In a robot's cycloidal reducer, each disc rides on an eccentric through a needle cage. The disc is milled from steel of 450 HB, which is too soft for needles to run on. It needs a lining.

Requirements:
- The needles, in a 20 × 24 mm cage 7.5 mm wide, roll on a 24 mm bore.
- The disc is 7.5 mm thick. Its central hole is yours to size, but six other holes come within 15.0 mm of its centre.
- The next disc runs 0.4 mm away, so nothing may stand out of either face.
- Radial load: up to about 3.3 kN at rated torque and 7.3 kN at the peak, turning round the bore at up to about 1,350 rpm, in grease.
- The lining may not creep in the disc.
- The cage is slid in from one side at assembly.
- Ninety a year.

Needles want a raceway of about 58 HRC or more, so the lining is a ring of 100Cr6, hardened to 60 HRC. It is turned with stock left on, hardened, then ground outside; its bore is ground last, in the disc.

Between the 12 mm radius of the bore and the other holes at 15 mm there are 3 mm to share. An outside diameter of 27 mm gives half to the ring and half to the disc: 1.5 mm each at the thinnest place. A thicker ring would weaken the disc just where its holes come closest.

The ring is 0.03 mm larger than its hole and is pressed in, so it doesn't creep. But the press fit also squeezes its thin wall: a ring that has a bore of 24 mm before it goes in closes by about 0.025 mm and pinches the needles. So the loose ring has a bore of 23.8 mm, which is ground to 24 mm G6 (+0.007 to +0.020 mm) once the ring is in the disc. It is 7.3 mm long and lies 0.1 mm under both faces of the disc, clear of the neighbour. Chamfers of 0.3 mm outside help it into the hole, and one of 0.4 mm at the bore, of which the grinding leaves about 0.3 mm, lets the cage in.

The part in build123d (millimetres):

```python
"""Needle race. It lies just under both faces of its disc."""

from build123d import *

NEEDLE_OD = 24
DISC_T = 7.5
RACE_D = 27
BORE_STOCK = 0.1  # a side; the press fit closes the bore, so it is ground to NEEDLE_OD in the disc


def spun(points):
    """The solid that a half section (radius, z) or (radius, z, chamfer) makes about z."""
    line = []
    for k, p in enumerate(points):
        here = Vector(p[0], 0, p[1])
        if len(p) > 2:
            line += [here + (Vector(q[0], 0, q[1]) - here).normalized() * p[2] for q in (points[k - 1], points[(k + 1) % len(points)])]
        else:
            line.append(here)
    return Solid.revolve(Face(Wire.make_polygon(line)), 360, Axis.Z)


def turned(points, places=(Location(),), mode=Mode.ADD):
    """Revolves a half section, at each of the places."""
    shape = spun(points)
    add([shape.moved(at) for at in places], mode=mode)


bore, r, low, high = NEEDLE_OD / 2 - BORE_STOCK, RACE_D / 2, 0.1, DISC_T - 0.1
with BuildPart() as part:
    turned([(bore, low), (r, low, 0.3), (r, high, 0.3), (bore, high, 0.3 + BORE_STOCK)])

result = part.part
```
